The front half of a robot's column, 120 a year, covers the electronics and carries a touch screen. With heights from the floor and depths from the column's axis, it spans 358.5 to 877 mm, meets a 316 mm round base below, a top cover 0.5 mm above and a matching rear half on the axis plane, and takes M4 screws about 60° to each side of the front at 391, 636 and 853 mm, aimed at the middles of two 20 mm frame posts 133 mm from the axis; 58 mm grilles sit across the side seams at 436 and 808 mm. The 232 × 222 mm glass leans back 25.5° with its upper edge 90 mm forward at 891 mm, its bonding face lies 3 mm behind the glass front, and the 203 × 143 mm display behind is centred 126 mm down the slope; people lean on the shell with 60 N and wipe it daily.

The shell is large, thin and curved, and only 120 are needed, so I form it from ABS sheet over a one-sided mould and paint it. An injection mould of this size would cost far too much per piece.

The wall is 2.8 mm. The body narrows from 316 mm at the seam toward the face, so it draws off the mould. Corners between flank and face are rounded 12 mm, because sharp ones would thin the sheet.

The glass is wider than a plain column's front. A hood therefore swells out and gives the leaning screen a flat face, about 230 mm wide at its jaw. Below it the column has a flat front, which fades back to round at the foot to meet the base.

The router cuts the display window with 1.5 mm of play, half of each grille opening and six 4.5 mm screw holes. Four more 4.5 mm holes hold the shell down for trimming, and the glass hides them.

CAD program (CadQuery, mm):

```python
"""Front shell."""

import math
import cadquery as cq

SIDES = (-1, 1)
CLEAR = {3: 3.4, 4: 4.5, 5: 5.5, 6: 6.6, 8: 9, 10: 10.5}  # clearance holes
SEAM = 0.5  # gap between two shells
BELL_TOP = 358
TORSO_R, TORSO_CORNER, TORSO_Z = 158, 12, (BELL_TOP + SEAM, 877)
TORSO_WALL = 2.8
FLAT_Y = -125
FLAT_W = 2 * math.sqrt(TORSO_R**2 - FLAT_Y**2)
SCREEN_LEAN, SCREEN_TOP = 25.5, (-90, 891)  # y and z of the glass's upper edge
GLASS_T = 2
TAPE_T = 1
PICTURE_DOWN = 126
DISPLAY_W = 203
DISPLAY_H = 143
DISPLAY_PLAY = 1.5
TOOLING_HOLES = [(s * 80, z) for s in SIDES for z in (700, 860)]  # under the glass, as x and z
HOOD_W, HOOD_Z, HOOD_ROOT_Z = 249, 706, 651  # width and height of its widest jaw line, and where it leaves the column
CHIN_W, CHIN_Z = 220, 676  # its lower edge
HOOD_BLENDS = [12, 30, 120, 16, 8, 30, 30]  # along the face, from the foot up
TORSO_SCREW_BEARINGS, TORSO_SCREW_Z = (-60, 60), (391, 636, 853)  # bearings from the front; heights
FLANK_Z, FLANK_D = (436, 808), 58
COVER_Z = (TORSO_Z[1] + SEAM, 884)
POST = 20
POST_STANDOFF = 12
POST_R = TORSO_R - TORSO_WALL - 0.1 - POST_STANDOFF - POST / 2


def sin(degrees):
    return math.sin(math.radians(degrees))


def cos(degrees):
    return math.cos(math.radians(degrees))


def tan(degrees):
    return math.tan(math.radians(degrees))


def radial(bearing, r, z, rise=0):
    """A plane at radius r and height z that looks outward, and upward by rise; its x axis is level."""
    out = cq.Vector(sin(bearing), -cos(bearing), 0)
    return cq.Plane(out * r + cq.Vector(0, 0, z), cq.Vector(cos(bearing), sin(bearing), 0), out * cos(rise) + cq.Vector(0, 0, sin(rise)))


def across(x, y, z):
    """A plane at that point which looks toward -y, with x to the right and z up."""
    return cq.Plane((x, y, z), (1, 0, 0), (0, -1, 0))


def screen_plane():
    """The glass's front face; its origin is the middle of the glass's upper edge."""
    return cq.Plane((0, *SCREEN_TOP), (1, 0, 0), (0, -cos(SCREEN_LEAN), sin(SCREEN_LEAN)))


def hood_y(z):
    """The hood's face, on which the screen is taped."""
    return SCREEN_TOP[0] + (GLASS_T + TAPE_T) / cos(SCREEN_LEAN) - (SCREEN_TOP[1] - z) * tan(SCREEN_LEAN)


def hood_corner(z):
    """Where the hood's flank would meet its face: on the column's circle at the top, HOOD_W apart at the jaw."""
    top = math.sqrt(TORSO_R**2 - hood_y(TORSO_Z[1]) ** 2)
    return HOOD_W / 2 + (top - HOOD_W / 2) * (z - HOOD_Z) / (TORSO_Z[1] - HOOD_Z), hood_y(z), z


def flank_radius(x, y, z):
    """The front shell's flank is an arc from the parting line to that corner."""
    return TORSO_R if z < HOOD_ROOT_Z - 30 else ((TORSO_R - x) ** 2 + y**2) / (2 * (TORSO_R - x))


def chest_seat():
    """The hood's flank at its screw: bearing of its normal, reach from the post, and lean."""
    post = radial(TORSO_SCREW_BEARINGS[1], POST_R, 0).origin
    radii = [flank_radius(*hood_corner(TORSO_SCREW_Z[2] + k)) for k in (-1, 0, 1)]
    reach = [r - math.hypot(post.x - TORSO_R + r, post.y) for r in radii]
    return math.degrees(math.atan2(post.x - TORSO_R + radii[1], -post.y)), reach[1], math.degrees(math.atan2(reach[0] - reach[2], 2))


def on_chest(side):
    bearing, reach, lean = chest_seat()
    post = radial(side * TORSO_SCREW_BEARINGS[1], POST_R, 0).origin
    seat = radial(side * bearing, reach, TORSO_SCREW_Z[2], lean)
    return cq.Plane(post + seat.origin, seat.xDir, seat.zDir)


def front_section(corner, less=0.0):
    """Points on the flank and on the rounded corner of the front shell's right half, level with that corner of its face; less comes off both radii."""
    x, y, z = corner
    flank, rounding, hub = flank_radius(x, y, z) - less, TORSO_CORNER - less, TORSO_R - flank_radius(x, y, z)
    sweep = math.degrees(math.asin((-y - rounding) / (flank - rounding)))
    round_x = hub + (flank - rounding) * cos(sweep)
    side = [(cq.Vector(hub + flank * cos(a), -flank * sin(a), z), a) for a in (sweep * k / 8 for k in range(9))]
    edge = [(cq.Vector(round_x + rounding * cos(a), y + rounding * (1 - sin(a)), z), a) for a in (sweep + (90 - sweep) * k / 4 for k in range(1, 5))]
    return side + edge


def fillet_polyline(corners, radii):
    """Edges of an open polyline in space, with an arc of its own radius at each inner corner."""
    points = [cq.Vector(*c) for c in corners]
    edges, start = [], points[0]
    for before, corner, after, r in zip(points, points[1:], points[2:], radii):
        u, v = (before - corner).normalized(), (after - corner).normalized()
        half = math.degrees(u.getAngle(v)) / 2
        arc_start, arc_end = corner + u * (r / tan(half)), corner + v * (r / tan(half))
        middle = corner + (u + v).normalized() * (r / sin(half) - r)
        edges += [cq.Edge.makeLine(start, arc_start), cq.Edge.makeThreePointArc(arc_start, middle, arc_end)]
        start = arc_end
    return [*edges, cq.Edge.makeLine(start, points[-1])]


def curve(points):
    return cq.Edge.makeSpline(points, parameters=list(range(len(points))))


def front_body(depth=0.0, past=5.0):
    """Column and hood, lofted through level sections; it runs on by past beyond the parting plane."""
    foot_y, top_z = 0.6 - TORSO_R, COVER_Z[1] + 6
    corners = [(FLAT_W / 2, foot_y, BELL_TOP - 25 - past), (FLAT_W / 2, foot_y, BELL_TOP + 4), (FLAT_W / 2, FLAT_Y - 10, BELL_TOP + 28),
               (FLAT_W / 2, FLAT_Y, BELL_TOP + 90), (FLAT_W / 2, FLAT_Y, HOOD_ROOT_Z), (CHIN_W / 2, hood_y(CHIN_Z), CHIN_Z),
               hood_corner(HOOD_Z), hood_corner(top_z), (*hood_corner(top_z)[:2], top_z + 20 + past)]
    face_edges = fillet_polyline(corners, HOOD_BLENDS)
    path = cq.Wire.assembleEdges(face_edges)
    length = sum(edge.Length() for edge in face_edges)
    stations, run = [], 0
    for edge in face_edges:
        count = 4 if edge.geomType() == "CIRCLE" else max(2, round(edge.Length() / 22))
        stations += [(run + edge.Length() * (1 - cos(180 * k / count) if count > 4 else 2 * k / count) / 2) / length for k in range(count)]
        run += edge.Length()
    wires = []
    for t in [*stations, 1]:
        here = path.positionAt(t)
        if here.z < HOOD_ROOT_Z - 100:  # the column's flank is upright
            along = path.tangentAt(t)
            inward = cq.Vector(along.x, along.z, -along.y)
            right = [p for p, _ in front_section((here + inward * depth).toTuple(), depth)]
        else:
            before, level, after = (front_section(path.positionAt(min(t + step, 1)).toTuple()) for step in (-2e-4, 0, 2e-4))
            right = [p - cq.Vector(sin(a), cos(a), 0).cross(q - o).normalized() * depth for (o, _), (p, a), (q, _) in zip(before, level, after)]
        left = [cq.Vector(-p.x, p.y, p.z) for p in right]
        behind = cq.Vector(past * tan(5), past, 0)
        back = [right[0], right[0] + behind, left[0] + cq.Vector(-behind.x, past, 0), left[0]]
        wires.append(cq.Wire.assembleEdges([curve(right[8::-1]), *(cq.Edge.makeLine(p, q) for p, q in zip(back, back[1:])), curve(left[:9]), curve(left[8:]),
                                            cq.Edge.makeLine(left[-1], right[-1]), curve(right[:7:-1])]))
    return cq.Solid.makeLoft(wires)


def torso_seats():
    """Where the screws bear on the front shell."""
    return [radial(b, TORSO_R, z) for b in TORSO_SCREW_BEARINGS for z in TORSO_SCREW_Z[:2]] + [on_chest(s) for s in SIDES]


def display_window():
    """The hood's window, cut along y."""
    middle = screen_plane().toWorldCoords((0, -PICTURE_DOWN, -(GLASS_T + TAPE_T + TORSO_WALL / 2)))
    height = (DISPLAY_H + 2 * DISPLAY_PLAY + TORSO_WALL * tan(SCREEN_LEAN)) * cos(SCREEN_LEAN)
    return (
        cq.Workplane(across(0, middle.y, middle.z))
        .rect(DISPLAY_W + 2 * DISPLAY_PLAY, height)
        .extrude(45, both=True)
        .edges("|Y")
        .fillet(3.5)
    )


def flank_openings():
    return [radial(90 * s, TORSO_R, z) for s in SIDES for z in FLANK_Z]


def drills(planes, diameter, length):
    """A cylinder across each plane, half of its length on either side."""
    return cq.Workplane().newObject([cq.Workplane(plane).cylinder(length, diameter / 2).val() for plane in planes])


shell = (
    cq.Workplane(obj=front_body())
    .intersect(
        cq.Workplane("XY", origin=(0, -SEAM / 2 - 125, TORSO_Z[0]))
        .box(400, 250, TORSO_Z[1] - TORSO_Z[0], centered=(True, True, False))
    )
    .cut(cq.Workplane(obj=front_body(TORSO_WALL, 10)))
    .cut(display_window())
    .cut(drills([across(x, hood_y(z), z) for x, z in TOOLING_HOLES], CLEAR[4], 16))
    .cut(drills(flank_openings(), FLANK_D, 24))
    .cut(drills(torso_seats(), CLEAR[4], 16))
)

result = shell
```
